To draw at least 14 m³ of water an hour through a pool robot's filter, this part turns at 2,800 rpm in a tube of 80 mm bore, on a motor that gives 0.29 N m and peaks at 0.4 N m. The shaft is 7 mm across with a flat 2.8 mm from its axis over the last 15.5 mm, and an M4 thread in its end; a seal housing stops 23 mm behind the shaft's end, and fixed vanes begin 5.5 mm beyond it, on a hollow hub whose 17.6 mm bore leaves room for a screw's head. It runs in chlorinated water with fine grit, turns clockwise seen from the outlet, and 30,000 a year are required.

Flow sets the pitch. Between a 22 mm hub and a diameter of 78 mm there are 0.0044 m² of passage. A pitch of 55 mm at 46.7 turns a second would move 41 m³/h without slip, about three times the need, which leaves a margin for the filter's resistance. The real flow needs a tank test. The diameter leaves 1 mm to the tube all round.

Three blades sweep 100° each, 300° in all, so none overlaps the next when seen along the shaft. A mould can then open straight, with its parting line winding along the blades, and needs no slides. Glass-filled polypropylene keeps the blades, 1.7 to 2.1 mm thick, stiff and takes up hardly any water.

The hub is 18 mm long and cored to even out its walls. A flat in its bore takes the torque, and a 2.5 mm end wall lets the M4 screw clamp it to the shaft's end.

The model, in FreeCAD:

```python
"""Propeller. Right-hand blades: it turns clockwise, seen from the outlet.

z runs along the shaft toward the outlet; the shaft's end lies at z = 41.5.
"""

import math
import FreeCAD as App
import Part
from FreeCAD import Vector

DRAFT = 0.6
PROPELLER_SEAT_D, PROPELLER_FLAT = 7, 2.8  # the shaft's diameter, and its flat's distance from the axis
PROPELLER_D, PROPELLER_Z, PROPELLER_HUB_D, PROPELLER_BLADES, PROPELLER_PITCH = 78, (26, 44), 22, 3, 55
UP, DOWN = Vector(0, 0, 1), Vector(0, 0, -1)


def tan(degrees):
    return math.tan(math.radians(degrees))


def polar(r, degrees):
    return r * math.cos(math.radians(degrees)), r * math.sin(math.radians(degrees))


def outline(points):
    """A closed wire through corners."""
    return Part.makePolygon(points + points[:1])


def peg(at, way, d, length, draft):
    """A round pin, boss or hole; with draft it narrows along its way."""
    return Part.makeCone(d / 2, d / 2 - length * tan(draft), length, at, way)


def rib(x0, x1, y0, y1, root, tip):
    """A block with draft from its root to its tip."""
    wires = []
    for z in (root, tip):
        d = abs(z - root) * tan(DRAFT)
        wires.append(outline([
            Vector(x0 + d, y0 + d, z),
            Vector(x1 - d, y0 + d, z),
            Vector(x1 - d, y1 - d, z),
            Vector(x0 + d, y1 - d, z),
        ]))
    return Part.makeLoft(wires, True, True)


def turned(profile):
    """A profile of (radius, z) corners revolved about z."""
    face = Part.Face(outline([Vector(radius, 0, z) for radius, z in profile]))
    return face.revolve(Vector(0, 0, 0), UP, 360)


def around(shape, count):
    return [shape.rotated(Vector(0, 0, 0), UP, 360 * k / count) for k in range(count)]


BLADE_SWEEP, PROPELLER_T = 100, 2.2


def blade_section(degrees, inner, outer, low, high):
    """An upright section of a blade; low and high are measured from its middle."""
    z = PROPELLER_Z[0] + 1.4 + PROPELLER_PITCH * degrees / 360
    return outline([
        Vector(*polar(inner, degrees), z + low),
        Vector(*polar(outer, degrees), z + low),
        Vector(*polar(outer, degrees), z + high),
        Vector(*polar(inner, degrees), z + high),
    ])


def under_blade(outer):
    """What lies under the middle of one blade."""
    sections = [blade_section(BLADE_SWEEP * k / 8, PROPELLER_HUB_D / 2 - 1.2, outer, -25, 0) for k in range(9)]
    return Part.makeLoft(sections, True, False, False, 8)


(z0, z1), r = PROPELLER_Z, PROPELLER_HUB_D / 2
reach = [0.72, 0.92, 0.99, 1, 1, 1, 0.995, 0.97, 0.88]  # of the radius, from the leading edge on
sections = [
    blade_section(BLADE_SWEEP * k / 8, r - 1, PROPELLER_D / 2 * f, -PROPELLER_T / 2, PROPELLER_T / 2)
    for k, f in enumerate(reach)
]
blade = Part.makeLoft(sections, True, False, False, 8)

propeller = peg(Vector(0, 0, z0), UP, 2 * r, z1 - z0, DRAFT)
under = under_blade(r + 2).cut(peg(Vector(0, 0, z1), DOWN, 2 * r - 0.6, 50, DRAFT))
propeller = propeller.cut(around(under, PROPELLER_BLADES))  # under a blade the hub is drafted the other way
propeller = propeller.fuse(around(blade, PROPELLER_BLADES)).removeSplitter()
propeller = propeller.cut(turned([(6.4, z0), (r - 2.2, z0), (r - 2.4, z1 - 2.5), (6.6, z1 - 2.5)]))
seat = peg(Vector(0, 0, z1 - 2.5), DOWN, PROPELLER_SEAT_D + 0.05, z1 - z0, -DRAFT)
seat = seat.cut(rib(PROPELLER_FLAT + 0.02, 9, -9, 9, z1 - 2, z0 - 3))
propeller = propeller.cut(seat)
propeller = propeller.cut(Part.makeCylinder(2.2, z1 - z0 + 10, Vector(0, 0, z0 - 5)))

result = propeller.removeSplitter()
Part.show(result)
```
